Make the fixed axle for a belt idler; 900 a year, three to a robot.

Measure from the idler's mid-plane. The idler is 18 mm wide and holds two 688 bearings (8 mm bore, 16 mm outside, 5 mm wide) with their inner faces at ±4 mm and outer faces at ±9 mm. It sits in an aluminium fork with a 19.1 mm gap. One M4 screw runs through both cheeks on the axle's line and draws them together with about 2,500 N.

The axle must stay still, and the idler must not rub on the cheeks. The complete wheel slides into the fork sideways, already inside the belt loop, so nothing may fall out of it on the way. The belt loads the idler with up to 420 N across the axle. Dry, indoor use.

The wheel has to hold together before the screw goes in, so the axle has a collar in the middle, 10 mm across and 7.9 mm long. It is trapped between the bearings with 0.1 mm of play. The journals are 7.99 mm and slip into the bearings by hand.

The axle is 19 mm long. It enters the 19.1 mm gap freely and stands 0.5 mm proud of the idler at each end. When the screw closes the fork, the cheeks grip the axle and leave the idler free. At a friction of 0.15, 2,500 N holds 375 N at each end, against 210 N from the belt.

A 4.2 mm bore passes the screw and leaves a wall of 1.9 mm. The clamping force presses it with 69 MPa, and the chamfered end faces with 86 MPa.

Stainless 303 bears that, turns freely and needs no plating, which would upset the journals' fit. It is turned from bar, and the second journal is cut in a collet so that both run true.

The part in CadQuery (millimetres):

```python
"""Idler axle."""

import cadquery as cq

IDLER_L = 18
BEARING_BORE = 8
BEARING_W = 5
AXLE_D, AXLE_L, AXLE_COLLAR, AXLE_BORE = BEARING_BORE - 0.01, IDLER_L + 1, 10, 4.2


def turned(*outline):
    """An outline of (diameter, z) turned about z."""
    return (
        cq.Workplane("XZ")
        .polyline([(d / 2, z) for d, z in outline])
        .close()
        .revolve(360, (0, 0), (0, 1))
    )


def make_idler_axle():
    """Its collar is captive between the bearings; its ends stand proud of the idler and are clamped between the fork's cheeks."""
    end, shoulder = AXLE_L / 2, IDLER_L / 2 - BEARING_W - 0.05
    half = [(AXLE_COLLAR, shoulder), (AXLE_D, shoulder), (AXLE_D, end - 0.3), (AXLE_D - 0.6, end), (AXLE_BORE, end)]
    return turned(*half, *((d, -z) for d, z in reversed(half)))


result = make_idler_axle()
```
